Two 18650 cells lie side by side in a battery pack, facing opposite ways and joined in series, so their steel cans differ by 3.3 V. Keep the cans apart and fix them to each other while the pack is being welded. Each can is 18.6 mm in diameter, the axes are 18.85 mm apart, and the cans overlap over 64 mm of length. A thermistor bead, 2.5 mm in diameter, sits in the valley below, its centre 4.74 mm under the plane of the axes. The pack is handled on the bench and then sleeved. We build 50,000 packs a year.

Round cans come close only along one line, so a narrow strip there is enough. I use fish paper 0.25 mm thick, the gap that the axes leave, with adhesive on both faces so that it also joins the cells.

It is 64 mm long, the whole overlap of the cans. The width is 6 mm. At its edges, 3 mm from the line of contact, the cans are already about 1.2 mm apart, so air insulates from there on. The lower edge stays 0.5 mm above the thermistor bead; a strip 7 mm wide would touch it.

The paper is cut on a steel-rule die, with 1 mm corner radii.

CAD program (FreeCAD, mm):

```python
"""Cell separator."""

import FreeCAD as App
import Part
from FreeCAD import Vector

FILM_T = 0.25
FILM_R = 1
SEPARATOR_L = 64
SEPARATOR_W = 6
length = SEPARATOR_L
width = SEPARATOR_W
corner = FILM_R
thickness = FILM_T

film = Part.makeBox(length, width, thickness, Vector(-length / 2, -width / 2, 0))
upright_edges = [
    e for e in film.Edges
    if abs(e.Vertexes[0].Z - e.Vertexes[1].Z) > thickness / 2
]
result = film.makeFillet(corner, upright_edges)

Part.show(result)
```
